What the navigation lidar stands on, at the top of the robot's mast. The mast's axis is the datum, and angles count from straight ahead, anticlockwise from above.

Below: the 50 mm neck of the mast's head, which meets your piece round the axis, and level with it four spacers of 12 mm diameter on a 100 mm circle at 45°, 135° and so on, with M5 screws that come up through them, stand 5 mm out of them and must find their thread in your piece. Above: the lidar, 1 kg and 112 mm across, held from below by M5 screws on a 76 mm circle at 0°, 90° and so on. Round it stand four posts of 10 mm diameter on a 168 mm circle at 45°, also screwed from below with M5, which carry a protective cap. The lidar's 9 mm lead goes down at 140°, 68 mm from the axis.

It stands in rain and must stay flat. 100 a year.

A flat disc does all of this. I laser-cut it from 6 mm 6061-T6, which gives the spacers' screws six turns of M5 thread and stays stiff under a 1 kg lidar. It is anodised against the weather.

The diameter is 186 mm: the posts reach 89 mm from the axis, so 4 mm of rim is left outside them.

Three sets of four holes share the disc. The spacers' holes are tapped M5; the lidar's and the posts' are 5.5 mm clearance, because those screws come from below into their own threads. Turning the lidar's pattern by 45° against the spacers leaves its screw heads well clear of them; they clear the mast's neck by 8 mm.

The lead's hole is 18 mm, twice the lead, so it can bend as it passes. It lies close to the post and the spacer at 135°, but more than 5 mm of metal is left toward each screw hole.

CAD program (OpenSCAD, mm):

```openscad
// Lidar seat.

$fn = 192;

CLEAR_5 = 5.5;
MAST_CABLE_TURN = 140;
SEAT_D = 186;
SEAT_T = 6;
SPACER_PCD = 100;
POST_PCD = 168;
LIDAR_PCD = 76;

eps = 0.1;

module circle_of(diameter, count, first = 0) {
    for (k = [0 : count - 1])
        rotate([0, 0, first + k * 360 / count])
            translate([diameter / 2, 0, 0])
                children();
}

module hole(diameter) {
    translate([0, 0, -eps])
        cylinder(d = diameter, h = SEAT_T + 2 * eps);
}

difference() {
    cylinder(d = SEAT_D, h = SEAT_T);

    circle_of(POST_PCD, 4, 45) hole(CLEAR_5);
    circle_of(LIDAR_PCD, 4) hole(CLEAR_5);
    circle_of(SPACER_PCD, 4, 45) hole(5);
    rotate([0, 0, MAST_CABLE_TURN]) translate([68, 0, 0]) hole(18);
}
```
